Between an exoskeleton's hip bracket and its plastic trunk shell, this part carries the hip drive's reaction of 35 N m, at peak 152 N m, and 40 are needed a year. From the hip axis and the shell's flat face, the bracket lies 12 mm out, at least 22 mm to each side from 137 up to 184 mm height, with M5 threads at heights 145 and 160 mm, 14 mm to each side, and 5 mm dowels standing 7 mm proud at 142 and 177 mm on the centre line; below 137 mm a drive arm comes as close as 5 mm. The shell takes M5 screws from inside at heights 82, 98, 173 and 173 mm, respectively 10, 13, 9 and 26 mm to each side, and its flat is 48 mm wide at 68 mm height and 84 mm at 186 mm, before its edge is rounded by 6 mm.

The drive arm leaves 5 mm where half of the shell's screws sit, and the bracket is 12 mm away. So the part has two thicknesses: a block of 12 mm on the bracket, and a flange of 4.5 mm that reaches down behind the arm with 0.5 mm to spare. It is milled from 7075 and anodised.

The dowels stand 35 mm apart. At peak torque each carries 152 / 0.035 = 4,340 N, which over 5 × 7 mm is 124 MPa in the hole. The four M5 screws then only clamp. Their heads are sunk 5.5 mm, since the shell lies flat over them.

The shell's eight screws are spread over 91 mm of height, so the most loaded one takes about 110 N at 35 N m. They find threads in this part, because nuts would foul the arm.

The outline follows the shell's flat, a little inside its unrounded edge. A rim of up to 2.4 mm lies over the rounding and bears on nothing; all eight screws sit on the flat. A window of 28 × 26 mm between the screw groups saves weight.

The part in build123d (millimetres):

```python
"""Shell mount. Its thick end is dowelled and screwed to the hip bracket; its flange reaches down behind the drive arm.
Y is the height above the hip axis, and Z runs outward from the shell's flat face."""

import math
from build123d import *

HALF_WIDTH = 207
CLEAR = {3: 3.4, 4: 4.5, 5: 5.5, 6: 6.6, 8: 8.4}
BAR_T = 6
HIP_PLATE_Y = (-22, 90)
HIP_PLATE_LOW = 137
BULGE_FACE, BULGE_Z, BULGE_HALF, BULGE_R = 192, (68, 186), (24, 42), 14  # the flat that the shell pushes out toward the hip bracket: its foot and its top
BULGE_FLARE = (45, 18, 10)
BULGE_DEPTH = 60
SHELL_SCREWS = [(way * y, z) for y, z in ((10, 82), (13, 98), (9, 173), (26, 173)) for way in (-1, 1)]  # far apart, as they take the hip's torque
MOUNT_SINK = 5.5
MOUNT_SCREWS, MOUNT_DOWELS = [(y, z) for y in (-14, 14) for z in (145, 160)], [(0, 142), (0, 177)]  # shell mount to hip bracket
MOUNT_T = HALF_WIDTH - BAR_T / 2 - BULGE_FACE
MOUNT_FLANGE_T = 4.5
MOUNT_WINDOW = (28, 26, 119)


def level(z, down=False):
    """The plane at height z; with down, its normal points to -Z and X stays."""
    return Plane((0, 0, z), (1, 0, 0), (0, 0, -1 if down else 1))


def on(z, points, down=False):
    """Places at these points of the plane at height z, looking up or down."""
    return [Location(Plane((x, y, z), (1, 0, 0), (0, 0, -1 if down else 1))) for x, y in points]


def outline(corners):
    """A flat face inside corners (x, y, radius)."""
    with BuildSketch() as sketch:
        with BuildLine():
            Polyline([c[:2] for c in corners], close=True)
        make_face()
        for x, y, radius in corners:
            if radius:
                fillet(sketch.vertices().sort_by_distance((x, y, 0))[0], radius)
    face = sketch.face()
    return face if face.normal_at().Z > 0 else -face


def both_sides(corners):
    """Corners on the +X side, followed by their mirror images."""
    return corners + [(-x, y, radius) for x, y, radius in reversed(corners)]


def bulge_outline(inset, spread=0):
    """The shell's flat, with Y up from the hip axis; spread is the share of its flare."""
    (low, top), (narrow, wide), (foot, flank, ledge) = BULGE_Z, BULGE_HALF, (flare * spread - inset * math.hypot(1, flare / BULGE_DEPTH) for flare in BULGE_FLARE)
    taper = (wide - narrow) / (top - low)
    return outline(both_sides([(narrow + flank - foot * taper, low - foot, BULGE_R - inset), (wide + flank + ledge * taper, top + ledge, BULGE_R - inset)]))


def mount_sketch(inset, hole):
    with BuildSketch() as sketch:
        add(bulge_outline(inset, inset / BULGE_DEPTH / 2))
        with Locations((0, MOUNT_WINDOW[2])):
            RectangleRounded(*MOUNT_WINDOW[:2], 7, mode=Mode.SUBTRACT)
        with Locations(SHELL_SCREWS):
            Circle(hole / 2, mode=Mode.SUBTRACT)
    return sketch.sketch


with BuildPart() as part:
    extrude(mount_sketch(3, 5), MOUNT_T)
    with BuildSketch(level(MOUNT_FLANGE_T)):
        Rectangle(4 * BULGE_HALF[1], 4 * BULGE_Z[1])
        with Locations((0, HIP_PLATE_LOW)):
            RectangleRounded(2 * -HIP_PLATE_Y[0] - 2, BULGE_Z[1], 4, align=(Align.CENTER, Align.MIN), mode=Mode.SUBTRACT)
    extrude(amount=MOUNT_T, mode=Mode.SUBTRACT)
    with Locations(on(0, MOUNT_SCREWS, down=True)):
        CounterBoreHole(CLEAR[5] / 2, 9.5 / 2, MOUNT_SINK)
    with Locations(MOUNT_DOWELS):
        Hole(5.02 / 2)

result = part.part
```
